- The grass bin of a mower opens to the rear, and a door closes it with a foam strip. The bin's cut edges are too thin to seal on; this part gives the foam a seat.
- Datum: the centre of the opening.
- Bin: stainless sheet 1.5 mm thick with a 3 mm lid, 897 mm wide and 335.5 high inside, inner corner radius 2 mm at the floor, square under the lid. All its edges end in one upright plane.
- Foam: 10 mm wide and 10 thick, glued to the part and squeezed 3 mm by the door with about 110 N in all.
- Room: upright frame posts to the left and right, 967 mm apart. Between them the door's side flanges swing past the part; the rubber contact strips on these leave 943 mm.
- Grass must slide out over it when the bin is tipped.
- Wet, fermenting grass; hosed out.
- One per machine, 20 a year.

Foam seals only on a flat, unbroken face, so I make the seat as one ring and not from four strips with joints. It is laser-cut from 1.5 mm 304 and welded to the bin's end. The bin is stainless too, so the joint does not rust under wet grass.

The opening in the ring is 897 × 335.5 mm with 2 mm corners, exactly the bin's inside but for the two square corners under the lid, which it covers by 0.8 mm. No step is left on the floor to hold grass back when the bin tips.

The band is 20 mm wide all round. The 10 mm foam lies in its middle with 5 mm on each side, enough for gluing by hand and for a door that hangs slightly off. Outside, the ring measures 937 × 375.5 mm and stays 15 mm clear of each post, but only 3 mm clear of each contact strip as the door swings shut. So the door has to hang within 2 mm of the middle, or a strip rubs on the ring's cut edge; the band must not be made wider. The load of 110 N is spread over 2.5 m of foam, so the thickness is chosen for welding to the bin, not for strength.

The part in CadQuery (millimetres):

```python
"""Bin mouth.

Drawn in its place on the mower: x to the tail, y to the right, z up from the ground under the rear axle.
The centre of the opening, on the face that meets the bin, lies at (437, 0, 712.25).
"""

import cadquery as cq

SKIN = 1.5
BEND_R = 2
SILL_Z = 235
REAR_ARCH = [(-387, SILL_Z), (-257, 523), (212, 523), (327, 311)]
REAR_LINER_Z = REAR_ARCH[1][1] + 20  # height of the bin's underside
BIN_HALF = 450
BIN_Z = (REAR_LINER_Z, 880)
BIN_END = 437
MOUTH_W = 20

half, (low, high) = BIN_HALF - SKIN, BIN_Z
mouth_plane = cq.Workplane("YZ", origin=(BIN_END, 0, (low + SKIN + high) / 2))

opening = (
    mouth_plane
    .rect(2 * half, high - low - SKIN)
    .extrude(SKIN)
    .edges("|X")
    .fillet(BEND_R)
)

result = (
    mouth_plane
    .rect(2 * (half + MOUTH_W), high - low - SKIN + 2 * MOUTH_W)
    .extrude(SKIN)
    .edges("|X")
    .fillet(10)
    .cut(opening)
)
```
